Five contacts of a 63 A plug have to be held apart, 5.5 mm in air and 6.3 mm over surfaces, while unplugging pulls them forward with 275 N; 20,000 a year. Back from the shroud's floor, with angles from opposite the key, 14 mm barrels run from 3 to 37 at radius 18.25, at 0, 90, 180 and 270°, with 8 mm shanks (10 at 180°) and radial M6 screws 23.5 and 32 back; a central 8 mm barrel has a 6 mm shank and an M3 screw 32 back at 45°. The shell's 3 mm floor has a hexagonal window 51.5 across flats, corners from 45°, notched 10 wide to radius 30.2 (7 at 285°), and 7 mm bosses at radius 29.4, 135° and 315°, in a 68.4 bore; a cover closes the rear at 41, its cups 16 across (10 at the centre) reaching to 35.4.

Beside warm terminals the material must stay stiff and not feed a flame: PA6-GF30 V0, injection moulded.

Each barrel gets its own round pocket with a 2.4 mm wall at the floor. The pockets are slotted outward for the screws, and the slots run out to the rear, so a plain open-and-shut mould forms them. The slots leave 0.3 to 0.4 mm beside each screw, so a screw standing in its slot keeps the barrel from turning. 

A rim 67.4 mm across and 2 mm thick passes the barrels' pull to the shell's floor. The rim is notched for the bosses, which leaves two positions half a turn apart; the window's narrow notch at 285° takes only the narrow tab, which leaves the right one.

Pin holes are 0.2 mm over the shank at the shoulder and widen forward, so the tips can float to find the socket. Collars 1.5 mm high round the phase pins lengthen the surface path.

The part in CadQuery (millimetres):

```python
"""Contact carrier."""

from math import cos, radians, sin, tan
import cadquery as cq

DRAFT, PLAY = 0.6, 0.2
PIN_CIRCLE_R = 18.25
PHASE_D, EARTH_D, PILOT_D = 8, 10, 6
PHASE_ANGLES, EARTH_ANGLE = (90, 0, 270), 180
FLOOR_T, WINDOW_AF, WINDOW_TURN = 3, 51.5, 45
CODE_R, CODE_W, CODE_GAP = 30.2, 10, 0.8
CODE_TABS = {105: CODE_W, 165: CODE_W, 345: CODE_W, 285: 7}  # the narrow tab lets the carrier in one way round only
BOSS_AT = 29.4
BOSS_D = 7
BOSS_TURN = 135
BARREL_D = 14
PILOT_BARREL_D = 8
TERMINAL_M = 6
TERMINAL_ZS = (-23.5, -32)
PILOT_M = 3
PILOT_TURN = 45
POCKET_WALL, POCKET_Z, CARRIER_R, CUP_T, CUP_Z = 2.4, -41, 33.7, 0.9, -35.4
POLES = [(angle, PHASE_D) for angle in PHASE_ANGLES] + [(EARTH_ANGLE, EARTH_D)]


def polar(r, angle):
    return r * cos(radians(angle)), r * sin(radians(angle))


def lean(length):
    """What the draft takes off over this length."""
    return abs(length) * tan(radians(DRAFT))


def over_corners(across_flats):
    """A hexagon's diameter over its corners."""
    return across_flats / cos(radians(30))


def turned(*points):
    """An outline of (r, z) points, revolved about z."""
    return cq.Workplane("XZ").polyline(points).close().revolve(360, (0, 0, 0), (0, 1, 0))


height = POCKET_Z + FLOOR_T
pockets = [(PIN_CIRCLE_R, angle, d, BARREL_D, TERMINAL_M, TERMINAL_ZS[0]) for angle, d in POLES]
pockets.append((0, PILOT_TURN, PILOT_D, PILOT_BARREL_D, PILOT_M, TERMINAL_ZS[1]))

# Face with coding tabs, and creepage collars round the phases
carrier = (
    cq.Workplane("XY")
    .transformed(rotate=(0, 0, WINDOW_TURN))
    .polygon(6, over_corners(WINDOW_AF - 2 * PLAY))
    .extrude(-FLOOR_T)
    .polarArray(CODE_R - 1, 0, 360, 6)
    .rect(4, CODE_W)
    .cutBlind(-FLOOR_T)
)
for angle, width in CODE_TABS.items():
    tab = (
        cq.Workplane("XY", origin=(0, 0, -FLOOR_T))
        .box(CODE_R - CODE_GAP, width - 2 * CODE_GAP, FLOOR_T, centered=(False, True, False))
        .rotate((0, 0, 0), (0, 0, 1), angle)
    )
    carrier = carrier.union(tab)
collars = (
    cq.Workplane("XY")
    .pushPoints([polar(PIN_CIRCLE_R, angle) for angle in PHASE_ANGLES])
    .circle(6.8)
    .extrude(1.5, taper=15)
)
carrier = carrier.union(collars)

# Rim behind the shell's floor, clear of its bosses
rim = (
    cq.Workplane("XY", origin=(0, 0, -FLOOR_T))
    .transformed(rotate=(0, 0, WINDOW_TURN))
    .circle(CARRIER_R)
    .polygon(6, over_corners(WINDOW_AF - 6))
    .extrude(-2)
    .polarArray(BOSS_AT + 3, BOSS_TURN - WINDOW_TURN, 360, 2)
    .slot2D(6 + BOSS_D + 3 * PLAY, BOSS_D + 3 * PLAY)
    .cutBlind(-2)
)
carrier = carrier.union(rim)

# A walled pocket for each terminal, slotted for its screws
for r, angle, d, barrel, screw, screw_z in pockets:
    seat = (barrel + PLAY) / 2
    outer = seat + POCKET_WALL
    wall = turned((0, -FLOOR_T), (outer, -FLOOR_T), (outer - lean(height), POCKET_Z), (0, POCKET_Z))
    bore = turned(
        (0, 2), (d / 2 + PLAY, 2), ((d + PLAY) / 2, -FLOOR_T), (seat, -FLOOR_T), (seat + lean(CUP_Z), CUP_Z + PLAY),
        (seat + CUP_T + PLAY / 2, CUP_Z + PLAY), (seat + CUP_T + PLAY, POCKET_Z), (0, POCKET_Z),
    )
    half, top = screw / 2 + PLAY, screw_z + screw / 2 + 1
    slot = (
        cq.Workplane("YZ")
        .polyline([(-half, top), (-half - 0.4, POCKET_Z), (half + 0.4, POCKET_Z), (half, top)])
        .close()
        .extrude(outer + 1)
    )
    wall, bore, slot = [
        body.translate((r, 0, 0)).rotate((0, 0, 0), (0, 0, 1), angle) for body in (wall, bore, slot)
    ]
    carrier = carrier.union(wall).cut(bore).cut(slot)

result = carrier
```
